In a drone's camera gimbal this link holds the camera on both sides and rolls with it. The datum is where the roll and pitch axes cross.

- The camera is 34 mm wide and sweeps a 25.5 mm radius in pitch. On each side a 1.8 mm stud, 1.4 proud, sits 9.55 below the axis when level; stop it at 135 degrees down and 45 up.
- A motor on one side and a plain bearing unit on the other have 18 mm flanges, 1.2 thick. The motor's ring is 16.4 mm, and both are 6.6 mm from back to output face, which touches the camera. Behind each back a cover is glued in, on an 18 mm spigot 0.6 long.
- A 6 mm roll shaft, 2.5 long, enters from behind; its shoulder lies 29 mm aft.
- Roll stops at 45 degrees each way, on flanks 6.5 mm from the roll axis.
- A thin harness must cross to the pitch motor's outer side.
- About 0.1 kg hangs on the shaft, through 20 g landings.
- 20,000 a year.

A U-shaped die casting in A380 aluminium gives stiff, thin walls in one piece, and 20,000 a year pays for the die and its two slides. Both pitch seats are then bored in one jig, because a crooked pair would bind the small bearings.

The walls are 2.5 mm thick and 13 mm high. That height is not free: its upper face, 6.5 mm from the axis, is what meets the roll stops. The back's inner face lies 26.5 mm behind the pitch axis, so the camera's corner clears it.

A drum 21 mm across on each side takes a flange and its cover's spigot in an 18 mm seat 1.8 mm deep, with a tapered bore of about 17 mm behind it for the turning ring. The drums end 0.5 mm from the camera. A notch 1 mm deep in each lets the stud run and stops it at both ends.

The shaft is pressed into a 6 mm hole in the back, and a 2.8 mm hole through one arm passes the harness.

The part in FreeCAD (millimetres):

```python
"""Yoke, drawn where it stands in the drone: the roll and pitch axes cross at (0, -93, 37.3), the nose points to -y and z is up."""

import math
import FreeCAD as App
import Part
from FreeCAD import Vector

GIMBAL_Y, PITCH_Y, GIMBAL_Z = -90, -93, 37.3  # y of the yaw axis; y and z of the pitch axis
PITCH_RANGE = (-135, 45)
LUG_RING = (8.7, 10.4)
PITCH_LUG = (1.8, 1.4)
CAMERA_HALF = 17
DRUM_D, DRUM_ROOM, DRUM_SEAT, DRUM_GAP = 21, 17, 18, 0.5
YOKE_BACK, YOKE_T, YOKE_H = 26, 2.5, 13
GM_FLANGE_T = 1.2
GM_FACE = 6.6
GM_STUB_D = 6
GM_BORE = 2.8
GM_SUNK = 0.6


def slope(degrees):
    return math.tan(math.radians(degrees))


def peg(d, z0, z1, at, axis, draft=0.0):
    """A pin along an axis through at, d across at z0, that narrows toward z1 by its draft."""
    base, tall = at + axis * z0, z1 - z0
    if draft:
        return Part.makeCone(d / 2, d / 2 - tall * slope(draft), tall, base, axis)
    return Part.makeCylinder(d / 2, tall, base, axis)


def plan(corners, inset=0.0, z=0.0):
    """A closed outline through corners (x, y, radius), anticlockwise, drawn in by inset."""
    points, arcs = [Vector(x, y, z) for x, y, _ in corners], []
    for k, here in enumerate(points):
        a = (here - points[k - 1]).normalize()
        b = (points[(k + 1) % len(points)] - here).normalize()
        left = Vector(-a.y - b.y, a.x + b.x, 0).normalize()
        turn = math.atan2(a.cross(b).z, a.dot(b))
        tip, way = here + left * (inset / math.cos(turn / 2)), math.copysign(1, turn)
        r = corners[k][2] and max(corners[k][2] - way * inset, 0.25)
        reach = r * abs(math.tan(turn / 2))
        arcs.append((tip - a * reach, tip + left * (way * r * (1 / math.cos(turn / 2) - 1)), tip + b * reach))
    edges = []
    for arc, following in zip(arcs, arcs[1:] + arcs[:1]):
        if (arc[0] - arc[2]).Length > 1e-6:
            edges.append(Part.Arc(*arc).toShape())
        edges.append(Part.LineSegment(arc[2], following[0]).toShape())
    return Part.Wire(edges)


def oblong(x, y):
    """The corners of a rectangle between limits."""
    (x0, x1), (y0, y1) = x, y
    return [(x0, y0, 0), (x1, y0, 0), (x1, y1, 0), (x0, y1, 0)]


def prism(corners, z0, z1, draft):
    """The outline at z0, raised to z1 and narrowing by its draft."""
    return Part.makeLoft([plan(corners, 0, z0), plan(corners, abs(z1 - z0) * slope(draft), z1)], True, True)


def drum_bore(at, axis):
    """A link's seat for a motor, whose axis runs through at."""
    room = peg(DRUM_ROOM + 0.4, -GM_SUNK - 1, GM_FACE + 1, at, axis, draft=1.8)
    return room.fuse(peg(DRUM_SEAT, -GM_SUNK - 1, GM_FLANGE_T, at, axis))


PITCH_PLACES = [(Vector(side * (CAMERA_HALF + GM_FACE), PITCH_Y, GIMBAL_Z), Vector(-side, 0, 0)) for side in (1, -1)]
DRUM_L = GM_FACE + GM_SUNK - DRUM_GAP


def both_ways(corners, half, draft):
    """An outline raised to both sides of a die's parting."""
    return prism(corners, 0, half, draft).fuse(prism(corners, 0, -half, draft))


YOKE_ARM_X, YOKE_RIBBON_Y = CAMERA_HALF + DRUM_GAP + 3.4, GIMBAL_Y + 13.5

back, out = GIMBAL_Y + YOKE_BACK, YOKE_ARM_X + YOKE_T
outer = [(out, PITCH_Y + 8.6, 0), (out, back - 10, 4), (out - 10, back, 4)]
inner = [(YOKE_ARM_X, PITCH_Y + 8.6, 0), (YOKE_ARM_X, back - 11, 1.5), (out - 11, back - YOKE_T, 1.5)]
outline = inner[::-1] + outer + [(-x, y, r) for x, y, r in outer[::-1] + inner]

yoke = both_ways(outline, YOKE_H / 2, 1.5).translated(Vector(0, 0, GIMBAL_Z))
for at, axis in PITCH_PLACES:
    yoke = yoke.fuse(peg(DRUM_D, -GM_SUNK, DRUM_L - GM_SUNK, at, axis))
yoke = yoke.removeSplitter()

gap = CAMERA_HALF + DRUM_GAP
room = both_ways(oblong((-gap, gap), (PITCH_Y - 15, PITCH_Y + 12)), DRUM_D, -1.5)
yoke = yoke.cut(room.translated(Vector(0, 0, GIMBAL_Z)))
for pitch, way in zip(PITCH_RANGE, (1, -1)):  # the camera's lugs run in a notch of each drum
    end = PITCH_Y - sum(LUG_RING) / 2 * math.sin(math.radians(pitch)) - PITCH_LUG[0] / 2 + 0.17
    wide = CAMERA_HALF + PITCH_LUG[1] + 0.1
    yoke = yoke.cut(prism(oblong((-wide, wide), (end, PITCH_Y + 12)), GIMBAL_Z, GIMBAL_Z + way * DRUM_D, -1.5))
for at, axis in PITCH_PLACES:
    yoke = yoke.cut(drum_bore(at, axis))
yoke = yoke.cut(peg(GM_STUB_D, -1, 4, Vector(0, back, GIMBAL_Z), Vector(0, -1, 0)))
yoke = yoke.cut(peg(GM_BORE, YOKE_ARM_X - 1, out + 1, Vector(0, YOKE_RIBBON_Y, GIMBAL_Z), Vector(1, 0, 0)))

result = yoke.removeSplitter()
Part.show(result)
```
